Rain must stay out of a reel's electric bay, which is formed by a moulded frame and a cover. A thin wall on the cover, 1.2 mm thick at its edge, runs right round the bay and stops 2 mm above the frame's flat face. The wall's loop is 146 mm wide at the bottom, 124 mm at the top and 252 mm high, with rounded corners. Short ribs on the frame stand 2.55 mm outside the wall's middle line at their foot. Six screws pull the cover down. The joint is opened for repairs, at -10 to 45 °C. Volume: 2,000 a year.

Both faces are large mouldings that warp a little, so the seal must give a lot for little force. Closed-cell foam does; solid rubber of the same width could bend the cover between its six screws.

The foam is 3 mm thick and the wall leaves it 2 mm, a squeeze of one third. That takes up a few tenths of unevenness either way. The wall presses on about 740 x 1.2 = 890 mm2. If the foam pushes back with 0.1 MPa, this is some 90 N, or 15 N a screw.

The strip is 5 mm wide, so the wall may miss the middle by almost 2 mm and still land on foam. It lies between the ribs with 0.05 mm of play at their foot, and they place it while the cover goes on. It is one closed ring without a joint that could leak, cut from sheet on a steel-rule die.

The model, in CadQuery:

```python
"""Bay gasket."""

import math
import cadquery as cq

DRAFT = 1
SLOPE = math.tan(math.radians(DRAFT))
REEL_FOOT = 4
REEL_TOP = 279
REEL_WIDE = 82
REEL_NARROW = 71
BAY_INSET, BAY_LIFT, BAY_GASKET = 9, 5, (5, 3)  # the wall round the electric bay, and the width and thickness of the foam that it squeezes by a third


def reel_outline(height, inset=0.0, lift=0.0):
    """The housing's end view, or that of a room whose floor lies higher by the lift, extruded to the height; the roof falls and the floor rises from the seam by the draft."""
    floor, wide = REEL_FOOT + lift + inset, REEL_WIDE - inset - lift * (REEL_WIDE - REEL_NARROW) / (REEL_TOP - REEL_FOOT)
    half = [(wide, floor + wide * SLOPE), (REEL_NARROW - inset, REEL_TOP - inset - (REEL_NARROW - inset) * SLOPE)]
    return (
        cq.Workplane("XY")
        .polyline([(0, floor), *half, (0, REEL_TOP - inset), *[(-x, y) for x, y in half[::-1]]])
        .close()
        .extrude(height)
        .edges("|Z")
        .filter(lambda e: abs(e.Center().x) > 1 and e.Center().y < REEL_TOP / 2)
        .fillet(22 - inset)
        .edges("|Z")
        .filter(lambda e: abs(e.Center().x) > 1 and e.Center().y > REEL_TOP / 2)
        .fillet(25 - inset)
    )


width, thickness = BAY_GASKET
gasket = reel_outline(thickness, BAY_INSET - width / 2, BAY_LIFT).cut(reel_outline(thickness, BAY_INSET + width / 2, BAY_LIFT))

result = gasket
```
